This part carries the rolling wrist of a wearable arm: it holds the hub's bearings and the rotary actuator behind them. Quantity: one a year.

Datum: the roll axis and the actuator's front face, x forward. The actuator is 42 mm in diameter, held by three M3 screws evenly spaced on a 36 mm circle, one of them level with the axis, on the right seen from the front. Two 6901 bearings (12 x 24 x 6) lie at x = 12 to 18 and 30 to 36. Two loose rings share their bore: a 12 mm long spacer between the outer rings, and a 12 mm long pilot ring from the actuator to the rear bearing, which centres the actuator's 14 mm boss and has its own holes for the set screws' key. A bracket plate lies 23 mm above the axis, with M4 screws coming down at x = 15 and 31, 10 mm to each side. Two M4 set screws in the hub, at x = 8 and 90 degrees apart, must be reached with a key from outside. This is done with the hand rolled 20 degrees from the middle of its swing; seen from the front, they then point 20 degrees to the right and 70 degrees to the left of straight down.

The hub's flange turns at x = 41. From x = 27 on, a heel on the hand sweeps round below and to the sides, 20.5 mm from the axis. The hand's moment is up to 7 N m.

The two bearings must share one axis, so I bore both seats in one pass: 24 mm H7, from the actuator's end to x = 36. There a 2 mm lip with a 20 mm opening stops the front outer ring. The actuator closes the other end, and the pilot ring and the spacer keep both outer rings in place. Seven N m over bearings 18 mm apart is 390 N on each.

I mill it from a block of aluminium 6061-T6. The first 12 mm is a 42 mm flange, deep enough for blind M3 threads of 9 mm. Beyond it the body is 32 mm across: 4 mm of wall round the bearings, and 4.5 mm clear of the sweeping heel. It ends at x = 38, 3 mm short of the hub's flange.

Both steps rise to a flat top 23 mm above the axis, which seats on the bracket. Its four M4 threads are blind, 9 mm deep, and leave about 3 mm to the bore. Two 4.5 mm holes in the flange let a key reach the set screws.

The part in FreeCAD (millimetres):

```python
"""Wrist housing. Both bearings 6901 lie in one bore 24 H7; the actuator closes it.

The roll axis is the x axis, and z points up to the bracket. The actuator's front face lies at x = 65 here, so every x is 65 more than in the brief.
"""

import math
import FreeCAD as App
import Part
from FreeCAD import Vector

WRIST_ROLL = 20
PITCH = {2: 0.4, 2.5: 0.45, 3: 0.5, 4: 0.7, 5: 0.8, 6: 1}  # ISO metric coarse
CLEAR = {2: 2.2, 2.5: 2.7, 3: 3.4, 4: 4.5, 5: 5.5}
DRILL_POINT = 118
WRIST_VANE_D, WRIST_VANE_CIRCLE = 42, 36  # face of the CRB2-20 pattern: boss 14, three holes on a circle of 36
BEARING_D = 24
BEARING_W = 6
HOUSING_X, HOUSING_FLANGE_L, HOUSING_END, HOUSING_R, HOUSING_LIP = 65, 12, 103, 16, 20
BEARINGS_X = (77, 95)
HOUSING_SCREWS = [(x, y) for x in (80, 96) for y in (-10, 10)]
HUB_SET_X = 73
TRAY_SKIN = 23
PX = Vector(1, 0, 0)
NZ = Vector(0, 0, -1)


def sin(angle):
    return math.sin(math.radians(angle))


def cos(angle):
    return math.cos(math.radians(angle))


def polar(r, angle):
    return r * cos(angle), r * sin(angle)


def drilled(at, way, d, depth, sink=0):
    tools = [Part.makeCylinder(d / 2, depth, at, way)]
    if sink:
        tools.append(Part.makeCone(sink / 2, d / 2, (sink - d) / 2, at, way))
    return tools


def tapped(at, way, d, depth):
    drill_d, drill_depth = pilot(d, depth)
    point = drill_d / 2 / math.tan(math.radians(DRILL_POINT / 2))
    return [
        Part.makeCylinder(d / 2, depth, at, way),
        Part.makeCylinder(drill_d / 2, drill_depth, at, way),
        Part.makeCone(drill_d / 2, 0, point, at + way * drill_depth, way),
    ]


def pilot(d, depth):
    """Diameter and full depth of the drill that goes before a tap."""
    return round(d - PITCH[d], 2), depth + 2 * PITCH[d]


def body(r, end):
    """A round underside and a square top, from the actuator's face to end."""
    left, right = Vector(HOUSING_X, -r, 0), Vector(HOUSING_X, r, 0)
    top_left, top_right = Vector(HOUSING_X, -r, TRAY_SKIN), Vector(HOUSING_X, r, TRAY_SKIN)
    wire = Part.Wire([
        Part.Arc(left, Vector(HOUSING_X, 0, -r), right).toShape(),
        Part.LineSegment(right, top_right).toShape(),
        Part.LineSegment(top_right, top_left).toShape(),
        Part.LineSegment(top_left, left).toShape(),
    ])
    return Part.Face(wire).extrude(Vector(end - HOUSING_X, 0, 0))


def cut(shape, bores):
    for bore in bores:
        for tool in bore:
            shape = shape.cut(tool)
    return shape


WRIST_VANE_SCREWS = [polar(WRIST_VANE_CIRCLE / 2, a) for a in (0, 120, 240)]
HUB_SET_TURNS = (0, -90)  # from the flat of the actuator's shaft
HOUSING_BORES = [
    *[tapped(Vector(HOUSING_X, y, z), PX, 3, 9) for y, z in WRIST_VANE_SCREWS],
    *[tapped(Vector(x, y, TRAY_SKIN), NZ, 4, 9) for x, y in HOUSING_SCREWS],
    *[drilled(Vector(HUB_SET_X, 0, 0), Vector(0, *polar(1, WRIST_ROLL - 90 + a)), CLEAR[4], WRIST_VANE_D) for a in HUB_SET_TURNS],  # for the hub's set screws
]

flange = body(WRIST_VANE_D / 2, HOUSING_X + HOUSING_FLANGE_L)
housing = flange.fuse(body(HOUSING_R, HOUSING_END)).removeSplitter()
front = Vector(HOUSING_X, 0, 0)
housing = cut(housing, [
    drilled(front, PX, BEARING_D, BEARINGS_X[1] + BEARING_W - HOUSING_X, sink=BEARING_D + 1),
    drilled(front, PX, HOUSING_LIP, HOUSING_END - HOUSING_X),
])
housing = cut(housing, HOUSING_BORES)

result = housing
Part.show(result)
```
